- Holds a rover wheel's output shaft and joins the drive to the body wall. Datum: the wall's inner face, z = 0, outward positive, on the shaft's axis.
- Wall: 14 thick, bore 46; four M4 screws come from outside at radius 28, at 22.5, 157.5, 247.5 and 292.5 degrees from level.
- Shaft bearings, 25 x 37 x 7: z = 0 to 7 and -21 to -14. An M40 x 1 nut behind the inner one sets their play. Lip seal 25 x 37 x 5: z = 8.8 to 13.8.
- Gear: fixed ring 60 across, face at z = -34.5, eight M3 on a 54 circle, tightened from the wheel side. Its cup, 44 across, turns from z = -27.7 inward.
- Room: 68 across.
- Wheel load at z = 44: 105 N steady, with shocks from falls; torque 23 N m.
- Grit and water outside.
- 18 a year.

Concentricity matters most here, since the strain wave gear suffers from any offset between shaft and ring. I turn the piece from 6061. One 37.01 mm bore serves both bearings, and it is cut from the same end as the 60 mm register for the gear, so a single clamping aligns them.

The wheel's 105 N acts 40.5 mm beyond the outer bearing, on a spread of 21 mm. That bearing sees 105 x 61.5 / 21 = 307 N, and passes it through the nose straight into the wall.

The nose is 45.96 across, with a groove for a 1.5 mm O-ring. Two 64 mm flanges take the wall screws and the gear screws. Between them the body narrows to 46, which makes room for the M3 heads. Eight 6.2 mm holes in the wall flange let those screws and their key through from the wheel side.

The model, in FreeCAD:

```python
"""Bearing housing."""

import math
import FreeCAD as App
import Part
from FreeCAD import Vector

CLEAR = {2: 2.4, 2.5: 2.9, 3: 3.4, 4: 4.5, 5: 5.5, 6: 6.6, 8: 9}
DRIVE_D = 64
NOSE_D = 46
NOSE_L = 13.8
NOSE_PLAY = 0.04
FLANGE_LEAD_IN = 1
WALL_FLANGE, WAIST_D, GEAR_FLANGE = -8, 46, -24
WALL_SCREW_R = 28
WALL_SCREW_ANGLES = (22.5, 157.5, 247.5, 292.5)
O_RING_AT, O_RING_GROOVE = 11, (43.6, 2)
BIG_BEARING = (25, 28.8, 37, 7)
OUTER_BEARING, INNER_BEARING, SEAL_AT, SHOULDER_D = 0, -21, 8.8, 34
CLOSE_PLAY = 0.01  # of the shaft bearings in their bore
NUT_THREAD = (40, 1)
NUT_RELIEF = (40.4, 2)
FLEX_AT = -27
FLEX_ROOM = 46
SPLINE_D = 60
SPLINE_FACE = -34.5
SPLINE_PCD = 54
SPLINE_LIP = 2.2
ACCESS_D = 6.2
SPLINE_SCREWS = 8


def polar(r, angles):
    return [(r * math.cos(math.radians(a)), r * math.sin(math.radians(a))) for a in angles]


def spaced(count, start=0):
    return [start + k * 360 / count for k in range(count)]


WALL_SCREWS = polar(WALL_SCREW_R, WALL_SCREW_ANGLES)
SPLINE_HOLES = polar(SPLINE_PCD / 2, spaced(SPLINE_SCREWS))


def drill(top, points, d, depth):
    """Holes down from the height top, as solids to subtract."""
    return [Part.makeCylinder(d / 2, depth, Vector(x, y, top - depth)) for x, y in points]


def section_of(corners):
    """Half the section of a turned piece, from corners (diameter, z)."""
    points = [Vector(d / 2, 0, z) for d, z in corners]
    return Part.Face(Part.makePolygon(points + points[:1]))


nose, seat, width = NOSE_D - NOSE_PLAY, BIG_BEARING[2] + CLOSE_PLAY, BIG_BEARING[3]
(groove, groove_w), (relief, relief_w) = O_RING_GROOVE, NUT_RELIEF
lip, thread_end = SPLINE_FACE - SPLINE_LIP, INNER_BEARING + 1
housing = section_of([
    (seat + 1, NOSE_L), (nose - 1, NOSE_L), (nose, NOSE_L - 0.9), (nose, O_RING_AT + groove_w / 2), (groove, O_RING_AT + groove_w / 2),
    (groove, O_RING_AT - groove_w / 2), (nose, O_RING_AT - groove_w / 2), (nose, 0), (DRIVE_D - 2 * FLANGE_LEAD_IN, 0), (DRIVE_D, -FLANGE_LEAD_IN),
    (DRIVE_D, WALL_FLANGE), (WAIST_D, WALL_FLANGE), (WAIST_D, GEAR_FLANGE), (DRIVE_D, GEAR_FLANGE), (DRIVE_D, lip), (SPLINE_D + 0.6, lip), (SPLINE_D, lip + 0.3), (SPLINE_D, SPLINE_FACE),
    (FLEX_ROOM, SPLINE_FACE), (FLEX_ROOM, FLEX_AT + 0.5), (NUT_THREAD[0], FLEX_AT + 0.5), (NUT_THREAD[0], thread_end - relief_w),
    (relief, thread_end - relief_w), (relief, thread_end), (seat + 1, thread_end), (seat, thread_end + 0.5), (seat, OUTER_BEARING + width),
    (SHOULDER_D, OUTER_BEARING + width), (SHOULDER_D, SEAL_AT), (seat, SEAL_AT), (seat, NOSE_L - 0.5),
]).revolve(Vector(0, 0, 0), Vector(0, 0, 1), 360)
housing = housing.cut(
    drill(0, WALL_SCREWS, 4, -WALL_FLANGE) + drill(0, SPLINE_HOLES, ACCESS_D, -WALL_FLANGE)
    + drill(GEAR_FLANGE, SPLINE_HOLES, CLEAR[3], GEAR_FLANGE - SPLINE_FACE))

result = housing
Part.show(result)
```
